Eighteen M8 screws hold the robot's upper arm to its shoulder drive, and their heads would bear straight on cast iron. Put something between them that gives the heads a clean, flat, common seat.

All sizes are about the shoulder axis. The screws stand on a 102 mm circle, evenly spaced, with 13 mm heads. They lie in a flat-bottomed groove of the casting, 86 mm inside and 122 mm outside diameter. Under the groove the iron is 12 mm thick. The screws are class 12.9, 30 mm long, and must keep at least 12 mm in the drive's threads.

The joint passes 1,029 Nm at peak by friction, taken at 0.15. A spigot carries the side loads. The groove stays visible on the finished robot, indoors. One per robot, so 300 a year.

One ring for all eighteen screws can't turn as they are tightened, and goes in faster than loose washers.

Friction needs 1,029 / (18 × 0.051 × 0.15) = 7.5 kN from each screw. What presses on the ring is the tightening, though, and a 13 mm head on a 9 mm hole has only 69 mm² to bear on. Fully tightened, a class 12.9 screw pulls about 30 kN and presses with 30,000 / 69 = 435 MPa, too near the 490 MPa or so at which S235 gives way under a head. So the screws are tightened to 25 Nm: that gives about 17 kN, over twice the need, and 17,000 / 69 = 246 MPa, which S235 bears, and the ring spreads it before it reaches the iron.

The screw lengths allow up to 6 mm of thickness. I take 3 mm, which leaves 15 mm of thread engaged. The ring is 86.6 mm inside and 121.4 mm outside, so it drops into the groove with 0.3 mm all round. Between neighbouring holes 8.7 mm of metal remains.

Laser cutting gives the whole outline and every hole in one pass. Tumbling removes the burrs that would tilt a head, and a blackened finish adds almost nothing to the thickness.

The model, in CadQuery:

```python
"""Shoulder ring."""

import cadquery as cq

CLEAR = {3: 3.4, 4: 4.5, 5: 5.5, 6: 6.6, 8: 9, 16: 17.5}
RV_LARGE = dict(flange=190, thick=16, body=160, front=43, rear=28, out=130, face=49, pcd=175, screw=8, out_pcd=102, out_screws=18, gear=36, bore=14, ratio=121, stop_screws=3)
SHOULDER_EYE = dict(x=0, r=69, tip=(76, 34), tip_r=36, hub=43, groove=61, floor=15, top=27, rv=RV_LARGE)
RING_T = 3
eye = SHOULDER_EYE
rv = eye["rv"]

ring = (
    cq.Workplane("XY")
    .circle(eye["groove"] - 0.3)
    .circle(eye["hub"] + 0.3)
    .polarArray(rv["out_pcd"] / 2, 0, 360, rv["out_screws"])
    .circle(CLEAR[rv["screw"]] / 2)
    .extrude(RING_T)
)

result = ring
```
